- Front wall of a zipped chest pocket on a work vest, used near stray sparks.
- Datum: middle of the pocket's lower edge.
- The pocket's back is 258 mm wide and 133 mm high, with 9 mm radii at its lower corners. Binding tape covers 8 mm along the sides and the lower edge.
- A coil zip, 210 mm long, lies across at 114 mm height. Its tape is 226 × 26 mm and sits behind this wall.
- A separate strip closes the pocket from 120.5 mm up.
- The slider needs a clear opening 13 mm high.
- The wall bends with the chest, about 17 degrees to each side and 13 more over the last 12 mm.
- Load: small tools, and the hand on the zip.
- 300 a year.

A closed slot for the zip would need a bridge of cloth above it, where the upper strip already lies. I leave the slot open at the top instead: a notch 210 mm wide and 13 mm deep in the upper edge. The piece is 258 mm wide and 120.5 mm high, so it meets the strip on both sides of the zip.

Below the notch the cloth laps 6.5 mm over the zip's tape, and 8 mm at each end. A U-shaped row of stitches, 3 mm outside the notch, catches the tape on those three sides. Beyond the zip, wall and strip only butt: the tape ends 16 mm from each side and the binding covers 8 mm, so a slit 8 mm long would stay open to sparks at each end. Both edges are therefore zigzagged together there before the binding goes on, for 15 mm outward from each end of the U. The zigzag bites 3 mm into wall and strip, spans the slit and runs 2 mm on under the binding. The lower corners take the back's 9 mm radius, so that one binding runs round both.

Flame-retardant cotton suits the sparks and bends easily round the chest. It is laser-cut, notch included.

The model, in CadQuery:

```python
"""Pocket front, flat as it is cut: x runs across, y up and z off the wearer.
The origin lies 11 mm below the middle of the pocket's lower edge, and the wall's inner face is at z = 5."""

import math
import cadquery as cq

CLOTH = 1  # flame-retardant cotton of 320 g/m2 with its interfacing
STITCH_W, STITCH_DEEP = 0.8, 0.3  # the dent that a row of stitches pulls into the cloth; the thread is left out
STITCH_IN = 3
POCKET_W, POCKET_V, POCKET_DEEP = 258, (11, 144), 6
ZIP_L = 210
ZIP_W = 13
ZIP_V = 125
ZIP_LOW, ZIP_HIGH = ZIP_V - ZIP_W / 2, ZIP_V + ZIP_W / 2

RIGHT, LEFT = -1, 1
SIDES = (RIGHT, LEFT)


def strip(start, end, width):
    """The dent of a straight row of stitches, down from the cloth's outer face."""
    (u0, v0), (u1, v1) = start, end
    middle = ((u0 + u1) / 2, (v0 + v1) / 2, POCKET_DEEP)
    plane = cq.Plane(origin=middle, xDir=(u1 - u0, v1 - v0, 0), normal=(0, 0, 1))
    return cq.Workplane(plane).rect(math.dist(start, end), width).extrude(-STITCH_DEEP)


zip_opening = (
    cq.Workplane("XY", origin=(0, ZIP_LOW, POCKET_DEEP - CLOTH))
    .box(ZIP_L, ZIP_W, CLOTH, centered=(True, False, False))
    .edges("|Z and <Y")
    .fillet(1)
)
result = (
    cq.Workplane("XY", origin=(0, POCKET_V[0], POCKET_DEEP - CLOTH))
    .box(POCKET_W, ZIP_HIGH - POCKET_V[0], CLOTH, centered=(True, False, False))
    .edges("|Z and <Y")
    .fillet(9)
    .cut(zip_opening)
)

welt_u, welt_low, welt_high = ZIP_L / 2 + STITCH_IN, ZIP_LOW - STITCH_IN, ZIP_HIGH - 1
welt = [(-welt_u, welt_high), (-welt_u, welt_low), (welt_u, welt_low), (welt_u, welt_high)]
# This wall's half of the zigzags that close the slits beside the zip: 15 mm outward from each end of the welt's stitches
zigzags = [[(side * (ZIP_L / 2 + STITCH_IN + 2.5 * k), ZIP_HIGH - (STITCH_IN if k % 2 else 1)) for k in range(7)] for side in SIDES]

for seam in [welt, *zigzags]:
    for start, end in zip(seam, seam[1:]):
        result = result.cut(strip(start, end, STITCH_W))
```
